- Closes the back of an electric linear actuator's gear case and passes the rod force to the rear eye: 6,100 N along the screw axis, either way, in a jam.
- Datum: screw axis at the joint face; x points away from the motor, depths run backward.
- Gear housing: rim 141 x 71 mm. M5 screws at (21.5, ±27), (−62, ±28.5) and (−98.5, 0), the first two with 7 mm dowel sleeves. A 0.5 mm NBR gasket, squeezed to 0.4 mm, lies between rim and cover.
- Rear eye, on the datum axis: collar seats at 39 mm, its 28 mm washer at 30.5 mm. Its 16 mm shank has flats 14.2 mm apart, parallel to x. An 18 x 2 mm O-ring lies under the collar.
- Clutch shaft at (−36, 0): 12 mm bush from 29 to 37 mm deep. Its 59.5 mm gear reaches 18 mm, its 20 mm springs and nut 27 mm.
- Output gear, on the datum axis: 57 mm, reaches 7.5 mm; the screw's end reaches 10.5 mm. Motor pinion at (−70, 0): 11.7 mm, reaches 19 mm.
- Fork ears come within 44 mm of the joint.
- Outdoors, pressure washed, −30 to +70 °C.
- 20,000 a year.

The cover must seal the case, carry a shaft bush and take 6,100 N at a point that has no screw under it. I die cast it in A380, because at 20,000 a year the ribs, bosses and pockets then come out of the die. Only the joint face, bush bore, eye seats and holes are milled, and the outside is powder coated.

The floor is 4 mm thick. A ring round the eye's seat and seven ribs, 5 mm wide at the crest, stand 9 mm above it. Two ribs run straight to the sleeved screws, the nearest to the load at 34.5 mm. The crests lie 20 mm deep, 2 mm behind the clutch gear. No rib points at the clutch, whose springs and nut need that pocket.

The eye is clamped through 8.5 mm of metal. The screw heads sink 5.5 mm into the back, and the bosses widen there to keep at least 2 mm between each recess and the pockets. The bush sits in a blind boss, so its bore needs no seal.

CAD program (build123d, mm):

```python
"""Rear cover. z runs forward along the screw axis and the joint face is at z = -19, so a depth of d below the joint is z = -19 - d."""

import math
from build123d import *

CENTRES = 70  # screw axis to motor axis
CASE_H, CASE_END, CORNER_X, CORNER_R, FLANGE_SIDE = 71, 35.5, 25.5, 4, 30.5
COVER_Z = -19
BACK_Z = -52
WALL, FRONT_WALL, BOSS_D, ROOT_R = 3, 4, 10, 0.8
FLANGE_SCREWS = [(x, y) for x in (21.5, -21.5) for y in (27, -27)]
TIE_SCREWS = FLANGE_SCREWS[:2]
COVER_SCREWS = [(-62, 28.5), (-62, -28.5), (-98.5, 0)]
CASE_SCREWS = TIE_SCREWS + COVER_SCREWS
SLEEVE_D = 7
SLEEVE_SEAT = 5.5
CLEAR_D = 5.5
HEAD_SEAT_D = 9.2
HEAD_Z = -46.5
FLOOR_Z, RIB_Z, RIB_W, RIB_ANGLES, RIB_RING = BACK_Z + FRONT_WALL, -39, 5, (0, 51, -51, 90, -90, 135, -135), (33, 42)  # in the cover
SECOND_M, PINION_TEETH, OUTPUT_TEETH = 1, 17, 55
IDLER_X = -SECOND_M * (PINION_TEETH + OUTPUT_TEETH) / 2
BUSH_L = 8
IDLER_BORE = 12
PAD_OUT_Z = -58
PAD_IN_Z = -49.5
PAD_D = (34, 50)
PAD_SEAL_D = 22.6
PAD_SEAL_Z = -56.5
WASHER_SEAT_D = 29
REAR_AF = 14.2
REAR_EYE = [(26, -31.5, -3), (32, -3, 0), (16, 0, 8), (14, 8, 19)]  # M14x1.5 stud
DOWN = (Align.CENTER, Align.CENTER, Align.MAX)


def circles(d, z=0, places=((0, 0),)):
    with BuildSketch(Plane.XY.offset(z)) as sketch:
        with Locations(*places):
            Circle(d / 2)
    return sketch.sketch


def double_d(d, across, z=0):
    """A round with two flats."""
    with BuildSketch(Plane.XY.offset(z)) as sketch:
        Circle(d / 2)
        Rectangle(2 * d, across, mode=Mode.INTERSECT)
    return sketch.sketch


def case_outline(flange=False, inset=0, bosses=(), boss_d=BOSS_D):
    """The gear case seen from the front, or only its tube flange. With an inset it is the room inside, less the bosses on the wall."""
    top = CASE_H / 2
    back, nose = (-CORNER_X, -FLANGE_SIDE) if flange else (-CENTRES, -CENTRES - top)
    with BuildSketch() as sketch:
        with BuildLine():
            ThreePointArc((CORNER_X, -top), (CASE_END, 0), (CORNER_X, top))
            Line((CORNER_X, top), (back, top))
            ThreePointArc((back, top), (nose, 0), (back, -top))
            Line((back, -top), (CORNER_X, -top))
        make_face()
        fillet(sketch.vertices().filter_by(lambda v: abs(v.X) < CASE_END), CORNER_R)
        if inset:
            offset(amount=-inset)
        for x, y in bosses:
            outward = math.degrees(math.atan2(y, x - (0 if flange else min(max(x, -CENTRES), 0))))
            with Locations(Location((x, y), outward) * Pos(boss_d, 0)):
                SlotCenterToCenter(2 * boss_d, boss_d, mode=Mode.SUBTRACT)
        if bosses:
            offset(amount=-1.8)
            offset(amount=1.8)  # rounds the inside corners
    return sketch.sketch


def inside_corners(part, z):
    """Where walls and bosses rise from the floor at z."""
    return part.edges().filter_by_position(Axis.Z, z - 0.01, z + 0.01).filter_by(Edge.is_interior)


idler = [(IDLER_X, 0)]
with BuildPart() as part:
    extrude(Pos(Z=COVER_Z) * case_outline(), COVER_Z - BACK_Z, dir=(0, 0, -1), taper=1)
    fillet(part.edges().group_by(Axis.Z)[0], 1.5)
    extrude(Pos(Z=COVER_Z) * case_outline(False, WALL + 0.4, CASE_SCREWS), COVER_Z - RIB_Z, dir=(0, 0, -1), taper=1.8, mode=Mode.SUBTRACT)
    fillet(inside_corners(part, RIB_Z), ROOT_R)
    # Pockets leave a ring round the seat of the rear eye, and ribs from it to the walls and the tie screws
    with BuildSketch(Plane.XY.offset(RIB_Z)):
        add(case_outline(False, WALL + 2, CASE_SCREWS, BOSS_D + 3.2))
        Circle(RIB_RING[1] / 2, mode=Mode.SUBTRACT)
        with Locations(*(Rot(Z=angle) for angle in RIB_ANGLES)):
            Rectangle(CASE_H, RIB_W, align=(Align.MIN, Align.CENTER), mode=Mode.SUBTRACT)
        offset(amount=-2)
        offset(amount=2)
    extrude(amount=FLOOR_Z - RIB_Z, taper=3.2, mode=Mode.SUBTRACT)
    fillet(inside_corners(part, FLOOR_Z), 1.2)
    extrude(circles(RIB_RING[0], RIB_Z), PAD_IN_Z + 0.4 - RIB_Z, taper=3.2, mode=Mode.SUBTRACT)
    fillet(inside_corners(part, PAD_IN_Z + 0.4), 1.2)
    # Faced seats for the eye, its O-ring and its washer
    with Locations((0, 0, BACK_Z)):
        Cone(PAD_D[0] / 2, PAD_D[1] / 2, BACK_Z - PAD_OUT_Z, align=DOWN)
    extrude(circles(WASHER_SEAT_D, PAD_IN_Z), 1, mode=Mode.SUBTRACT)
    extrude(double_d(REAR_EYE[2][0] + 1.2, REAR_AF + 1.2, PAD_IN_Z), PAD_SEAL_Z - PAD_IN_Z, taper=3.8, mode=Mode.SUBTRACT)
    extrude(circles(PAD_SEAL_D, PAD_OUT_Z), PAD_SEAL_Z - PAD_OUT_Z, mode=Mode.SUBTRACT)
    # Boss for the idler bush
    extrude(circles(IDLER_BORE + 8, BACK_Z, idler), FLOOR_Z - BUSH_L - WALL - BACK_Z, taper=2)
    fillet(part.edges().filter_by_position(Axis.Z, BACK_Z - 0.01, BACK_Z + 0.01).sort_by_distance((IDLER_X, 0, BACK_Z))[0], ROOT_R)
    extrude(circles(IDLER_BORE, FLOOR_Z, idler), -BUSH_L, mode=Mode.SUBTRACT)
    extrude(circles(CLEAR_D, COVER_Z, CASE_SCREWS), BACK_Z, mode=Mode.SUBTRACT)
    extrude(circles(HEAD_SEAT_D, HEAD_Z, CASE_SCREWS), BACK_Z, mode=Mode.SUBTRACT)
    extrude(circles(SLEEVE_D, COVER_Z, TIE_SCREWS), -SLEEVE_SEAT, mode=Mode.SUBTRACT)

result = part.part
```
